- Joins one folding arm to a drone's frame. Two arms fold one way and two the mirrored way; one part should fit all.
- Datum: where the arm's axis meets the upright joint face, at half its height; x outward, y toward the hinge, z up.
- Decks at z = ±40, with M5 screws at x = -5 and -70, y = -31 and 22.
- The arm's flange, 76 mm high, bears on the face from y = -36 to 26.
- Hinge: upright 10 mm pin at (0, 38). The arm's knuckle with its bushes is 52 mm high and swings 30 mm round the pin.
- An M12 lock plunger stands upright at (-15.6, 53.6).
- A latch is screwed to the side at y = -36, by M4 at x = -51, z = ±14.
- A 13 mm cable bundle passes through the face.
- Full thrust, 441 N at 610 mm, pulls pin and latch with 3.5 kN each.
- 12,000 a year.

Everything upright here (pin, plunger and deck screws) runs along z, so the outline can be extruded and sawn into 80 mm slices. I use 6061-T6 for its strength at the pin. Fork and cable window are milled; the holes are made in one jig.

The section is a U, open to the frame so that the cables run straight in. Its corners thicken to 10 mm bosses for the M5 threads. Face and hinge side are 3.5 mm thick. The latch side is 6 mm, because two M4 screws pass 3.5 kN into it: 1,770 N / (4 x 6 mm) = 74 MPa of bearing.

A 52.2 mm gap takes the knuckle and leaves two lugs of 13.9 mm. With 5 mm of metal on each side of the pin, one lug alone would see 3,540 / (2 x 5 x 13.9) = 25 MPa.

Deck threads and the plunger's M12 are cut from both ends. Turned upside down, the piece serves the mirrored arms.

The window, 32 x 44 mm with 8 mm corners, passes the bundle with room for its plugs.

CAD program (CadQuery, mm):

```python
"""Node."""

import math
import cadquery as cq

PITCH = 0.8  # M5
PIN_Y, PIN_D, KNUCKLE_R, KNUCKLE_H = 38, 10, 10, 50
BUSH_FLANGE_T = 1
FORK_GAP = KNUCKLE_H + 2 * BUSH_FLANGE_T + 0.2
ARM_FOLD = 45
SECTOR_R = 30
LOCK_R = 22
LOCK_THREAD = 12
NODE_L, NODE_HINGE_Y, NODE_LATCH_Y, NODE_WALL, NODE_LATCH_WALL, NODE_BOSS = 75, 27, -36, 3.5, 6, 10
NODE_SCREWS = [(x, y) for x in (-NODE_BOSS / 2, NODE_BOSS / 2 - NODE_L) for y in (NODE_LATCH_Y + NODE_BOSS / 2, NODE_HINGE_Y - NODE_BOSS / 2)]
NODE_WINDOW, WINDOW_R = (32, 44), 8
FLANGE_T = 7
FRAME_H = 80
LATCH_REACH = 48
LATCH_SCREW = (-12, 14)
BAIL_D = 4

LATCH_X = FLANGE_T + BAIL_D / 2 - LATCH_REACH
LOCK_ANGLE = math.radians(90 + ARM_FOLD)
LOCK_SPOT = (LOCK_R * math.cos(LOCK_ANGLE), PIN_Y + LOCK_R * math.sin(LOCK_ANGLE))  # the plunger stands over this hole


def side(edge, sign, wall):
    """Corners of one side of the U, each with its radius."""
    boss = NODE_BOSS
    return [(-NODE_L, edge, 3), (-NODE_L, edge + sign * boss, 4), (boss - NODE_L, edge + sign * boss, 2), (boss - NODE_L, edge + sign * wall, 1.5),
            (-boss, edge + sign * wall, 1.5), (-boss, edge + sign * boss, 2), (-NODE_WALL, edge + sign * boss, 1)]


def node_body():
    """The extruded U, with a screw boss in each corner and the lug for the hinge's pin and the plunger."""
    x, y = LOCK_SPOT
    dx, dy = KNUCKLE_R * math.sin(LOCK_ANGLE), -KNUCKLE_R * math.cos(LOCK_ANGLE)
    corners = [(x - KNUCKLE_R, NODE_HINGE_Y, 1.5), *side(NODE_HINGE_Y, -1, NODE_WALL),
               *reversed(side(NODE_LATCH_Y, 1, NODE_LATCH_WALL)), (0, NODE_LATCH_Y, 1)]
    body = (
        cq.Workplane("XY", origin=(0, 0, -FRAME_H / 2))
        .moveTo(0, PIN_Y - KNUCKLE_R)
        .threePointArc((KNUCKLE_R, PIN_Y), (dx, PIN_Y + dy))
        .lineTo(x + dx, y + dy)
        .threePointArc((x, y + KNUCKLE_R), (x - KNUCKLE_R, y))
        .polyline([c[:2] for c in corners], includeCurrent=True)
        .close()
        .extrude(FRAME_H)
    )
    for cx, cy, radius in corners:
        body = body.edges(cq.selectors.NearestToPointSelector((cx, cy, 0))).fillet(radius)
    return body


node = node_body()

# the gap of the fork
node = node.cut(
    cq.Workplane("XY", origin=(0, NODE_HINGE_Y, 0))
    .box(2 * SECTOR_R, PIN_Y + SECTOR_R - NODE_HINGE_Y, FORK_GAP, centered=(True, False, True))
)

# the window
node = node.cut(
    cq.Workplane("YZ", origin=(-NODE_WALL - 1, 0, 0))
    .rect(*NODE_WINDOW)
    .extrude(NODE_WALL + 1)
    .edges("|X")
    .fillet(WINDOW_R)
)

# the hinge's pin and the plungers
for spot, diameter in (((0, PIN_Y), PIN_D), (LOCK_SPOT, LOCK_THREAD)):
    node = node.cut(
        cq.Workplane("XY", origin=(*spot, -FRAME_H / 2 - 1))
        .circle(diameter / 2)
        .extrude(FRAME_H + 2)
    )

# tapped M5 holes in both ends of the screw bosses
size, thread = 5, 15
r, depth = round(size - PITCH, 1) / 2, thread + 2 * PITCH
bit = (
    cq.Workplane("XZ", origin=(0, 0, -FRAME_H / 2))
    .polyline([(0, -1), (size / 2, -1), (size / 2, thread), (r, thread), (r, depth), (0, depth + 0.6 * r)])
    .close()
    .revolve(360, (0, 0, 0), (0, 1, 0))
)
for x, y in NODE_SCREWS:
    node = node.cut(bit.translate((x, y, 0))).cut(bit.mirror("XY").translate((x, y, 0)))

# M4 holes for the latch
node = node.cut(
    cq.Workplane("XZ", origin=(LATCH_X + LATCH_SCREW[0], NODE_LATCH_Y, 0))
    .pushPoints([(0, -LATCH_SCREW[1]), (0, LATCH_SCREW[1])])
    .circle(4 / 2)
    .extrude(-(NODE_LATCH_WALL + 2))
)

result = node
```
